- Gives a solar drone's wing its section between spar and skins. Ribs stand 506 mm apart.
- Datum: the chord plane under the spar's axis. Chord 1,800 mm, nose 560 mm ahead, trailing edge 6 mm thick.
- Upper surface, as radius and turn from the nose: 40/35°, 180/22°, 600/20°, 1500/18°, then 5000 and a straight line. Lower: 25/60°, 120/23°, 1500 and a straight line. Flats of 2 mm lead into the arcs, 24 mm into the 5000. Skins: under 0.1 mm.
- Spar tube: 200 mm, axis 76 mm up.
- Cable ways: 44 mm, 128 mm ahead and behind, 135 mm up.
- Rear channel: 24 mm high, 6 mm deep, from 885 to 891 mm behind, centred 32 mm up.
- Edge strips fill the first 3 mm, and the last 6 mm at the top and 16 mm at the bottom.
- Load: 105 Pa x 0.506 x 1.8 m = 96 N.
- 372 a year.

A rib carries only 96 N, and there are hundreds, so weight and cutting time matter most, as long as nothing in it buckles. I cut it by laser from 5 mm sheet of rigid PMI foam, which needs no tool. The foam has 75 kg/m³ and a modulus of at least 90 MPa.

The spar's hole is 200.2 mm, for a 0.1 mm glue line. It leaves about 19 mm of foam above the tube and 18 mm below. Both cable ways and the slot for the rear channel are closed holes, so tube, cables and channel are threaded through and the rim stays whole.

Elsewhere the web is solid, and a rib weighs about 93 g. A truss of 6 x 3 mm bars would save 76 g of that, or 4.7 kg over a drone's 62 ribs, but it would be far too weak. About a third of the load, 32 N, comes forward from the tail, and the first long bar behind the spar would have to carry it. At 240 mm long and with fixed ends, that bar would buckle at 4π² x 90 x 13.5 / 240² = 0.8 N.

Just behind the spar the web is 227 mm high. The tail's 12 Nm puts 6 x 12,000 / (5 x 227²) = 0.28 MPa into it, and with its edges held by the skins it buckles at about 24 x π² x 90 / 10.9 x (5 / 227)² = 0.95 MPa. A solid web of 3 mm would meet 0.47 MPa and buckle at 0.34 MPa.

The rails of the hatch frames reach from rib to rib. I ask their designer to make them 2 mm shorter than 3 mm ribs would allow, 501 mm.

The tail ends in a slanted face, which gives the trailing strip a longer glue joint than a square end.

CAD program (OpenSCAD, mm):

```openscad
// Wing rib.

$fn = 180;

CHORD = 1800;
SPAR_BACK = 560;
SPAR_UP = 76;
UPPER_ARCS = [[40, 35], [180, 22], [600, 20], [1500, 18], [5000, undef]];  // radius and turn, from the nose aft
LOWER_ARCS = [[25, 60], [120, 23], [1500, undef]];
ARC_GAP = 2;
LEAD_FLAT = 24;  // ahead of the last upper arc, where the modules' leads pass the skin
EDGE = 3;  // half the thickness of a trailing edge
UPPER_SKIN = 0.08;  // the inner wing's skins are stretched taut over its close ribs: 40 g/m2 under the cells
SPAR_D = 200;
BOND = 0.1;  // glue line
RIB = 5;  // a solid web of rigid foam; at 3 it would buckle under the tail's load
NOSE_STRIP = 3;
TAIL_STRIP = [6, 16];  // width at the top and the bottom of its scarf
REAR_SPAR = [-885, 32, 24, 6];  // y, z, height, flange
CABLE_WAY = [128, 135, 44];  // y ahead of and behind the spar, z, diameter
ARC_STEPS = 32;  // facets of each arc of the section

// Centre, radius and the two headings of each arc of a section's upper (1) or lower (-1) surface.
// The last one aims at the trailing edge.
function wing_arcs(side, arcs, point = [SPAR_BACK, 0], heading = 90, i = 0) =
    i == len(arcs) ? [] :
    let (
        radius = arcs[i][0],
        turn = arcs[i][1],
        gap = side > 0 && is_undef(turn) ? LEAD_FLAT : ARC_GAP,
        start = point + gap * [-cos(heading), side * sin(heading)],
        centre = start - radius * outward(heading, side),
        aim = [SPAR_BACK - CHORD, side * EDGE] - centre,
        end = is_undef(turn)
            ? atan2(aim[0], side * aim[1]) + acos(radius / norm(aim))
            : heading - turn
    )
    concat(
        [[centre, radius, heading, end]],
        wing_arcs(side, arcs, centre + radius * outward(end, side), end, i + 1)
    );

function outward(heading, side) = [sin(heading), side * cos(heading)];

// The points of one surface from nose to trailing edge, so far under the outside.
function wing_line(side, depth = 0) =
    let (
        arcs = wing_arcs(side, side > 0 ? UPPER_ARCS : LOWER_ARCS),
        last = arcs[len(arcs) - 1][3]
    )
    concat(
        [
            for (arc = arcs, i = [0 : ARC_STEPS])
                arc[0] + (arc[1] - depth) * outward(arc[2] + (arc[3] - arc[2]) * i / ARC_STEPS, side)
        ],
        [[SPAR_BACK - CHORD, side * EDGE] - depth * outward(last, side)]
    );

module disc(x, y, d) {
    translate([x, y]) circle(d = d);
}

// A flat piece, centred on the YZ plane.
module plate(thickness) {
    rotate([90, 0, 90])
        linear_extrude(height = thickness, center = true)
            children();
}

module oblong(x0, x1, y0, y1) {
    translate([x0, y0]) square([x1 - x0, y1 - y0]);
}

// The inner panel's section inside its skins, between two y.
module wing_room(fore, aft) {
    upper = wing_line(1, UPPER_SKIN);
    lower = wing_line(-1, UPPER_SKIN);
    intersection() {
        polygon(concat(upper, [for (i = [len(lower) - 1 : -1 : 0]) lower[i]]));
        oblong(aft, fore, -100, 300);
    }
}

// What lies behind the slanted joint of the ribs with the trailing edge strip.
module scarf() {
    edge = SPAR_BACK - CHORD;
    top = TAIL_STRIP[0];
    bottom = TAIL_STRIP[1];
    polygon([
        [edge, -10], [edge + bottom, -10], [edge + bottom, -2],
        [edge + top, 3.5], [edge + top, 10], [edge, 10]
    ]);
}

module holes() {
    y = REAR_SPAR[0];
    z = REAR_SPAR[1];
    high = REAR_SPAR[2];
    flange = REAR_SPAR[3];
    disc(0, SPAR_UP, SPAR_D + 2 * BOND);
    for (hand = [1, -1])
        disc(hand * CABLE_WAY[0], CABLE_WAY[1], CABLE_WAY[2]);
    oblong(y - flange - BOND, y + BOND, z - high / 2 - BOND, z + high / 2 + BOND);
}

plate(RIB)
    difference() {
        wing_room(SPAR_BACK - NOSE_STRIP, SPAR_BACK - CHORD + 1);
        holes();
        scarf();
    }
```
